- A carrier under a drone's battery, from which clients sling an instrument of 0.5 kg. Allow three times its weight in flight.
- Datum: the underside of the tray above, at the craft's centre.
- Tray: flat ears 25 mm wide, reaching to x = ±96, with 3.4 mm holes at x = ±90. The upper side can be reached with a spanner.
- Battery: 48 mm wide, its underside 34 mm below the tray. It slides in and out lengthwise, with the carrier left in place.
- A strap 1.5 mm thick must pass between battery and carrier.
- Battery straps and their buckles occupy everything beyond 23 mm fore and aft of the centre.
- Ground: 106 mm below the tray. The instrument needs 60 mm of that.
- 100 a year.

Height is the tight dimension. The floor's upper face lies 36 mm below the tray, 2 mm under the battery, so the instrument's strap fits. A strip only 1.52 mm thick leaves 68 mm to the ground.

The strip is 25 mm wide, like the ears, and well clear of the battery straps. From a 42 mm flat floor it rises at 30° on both sides to flat feet. Taken as a plain beam on its fixings, it carries half of 14.7 N at 90 mm, or 0.66 N m, which makes about 69 MPa at the middle. That is well below yield for 5052-H32.

This alloy also bends well, so the four bends have 3 mm inside radii. The strip is laser-cut and bent, and the fixing holes are drilled afterwards, so bending errors do not shift them. They take M3 clinch studs, which point up through the tray to lock nuts.

The model, in OpenSCAD:

```openscad
// Cradle. The upper face of its floor lies on z = 0, 35.96 mm below the tray's underside.

$fn = 96;
eps = 0.01;

ARM_Z = 122;  // the lower edge of the drone's arms over the ground
PLATE = 1.52;
M3 = 3;
LOBE_ROUND = 4;
LOWER_Z = ARM_Z - PLATE;
TRAY_POST = 13;
TRAY_Z = LOWER_Z - TRAY_POST - PLATE;
CRADLE_T = 1.52;
CRADLE_W = 25;
CRADLE_BEND = 3;
CRADLE_SLOPE = 30;
CRADLE_Z = 70;
CRADLE_FLAT = 22;
CRADLE_END = 96;
CRADLE_STUD_X = 90;

rise = TRAY_Z - CRADLE_Z;
knee = CRADLE_FLAT + rise / tan(CRADLE_SLOPE);
outer_bend = CRADLE_BEND + CRADLE_T;

// centres of the two bends, each shared by both faces of the sheet
low = [CRADLE_FLAT - CRADLE_BEND * tan(CRADLE_SLOPE / 2), CRADLE_BEND];
high = [knee + outer_bend * tan(CRADLE_SLOPE / 2), rise - outer_bend];

// points on a bend, from angle a to angle b off the vertical
function bend(centre, r, a, b) =
    let (n = ceil(abs(b - a) * $fn / 360))
    [for (i = [0:n]) let (t = a + (b - a) * i / n) centre + r * [sin(t), -cos(t)]];

under = concat(
    bend(low, outer_bend, 0, CRADLE_SLOPE),
    bend(high, -CRADLE_BEND, CRADLE_SLOPE, 0),
    [[CRADLE_END + eps, rise - CRADLE_T]]
);
top = concat(
    [[CRADLE_END + eps, rise]],
    bend(high, -outer_bend, 0, CRADLE_SLOPE),
    bend(low, CRADLE_BEND, CRADLE_SLOPE, 0)
);
half = concat(under, top);

module section() {
    polygon(concat(half, [for (i = [len(half) - 1:-1:0]) [-half[i].x, half[i].y]]));
}

module outline() {
    offset(r = LOBE_ROUND)
        offset(delta = -LOBE_ROUND)
            square([2 * CRADLE_END, CRADLE_W], center = true);
}

module cradle() {
    difference() {
        intersection() {
            rotate([90, 0, 0])
                linear_extrude(CRADLE_W + 2 * eps, center = true)
                    section();
            translate([0, 0, -CRADLE_T - 1])
                linear_extrude(rise + CRADLE_T + 2)
                    outline();
        }
        // for M3 clinch studs
        for (x = [-CRADLE_STUD_X, CRADLE_STUD_X])
            translate([x, 0, rise - 2 * CRADLE_T])
                cylinder(d = M3, h = 2 * CRADLE_T + eps);
    }
}

cradle();
```
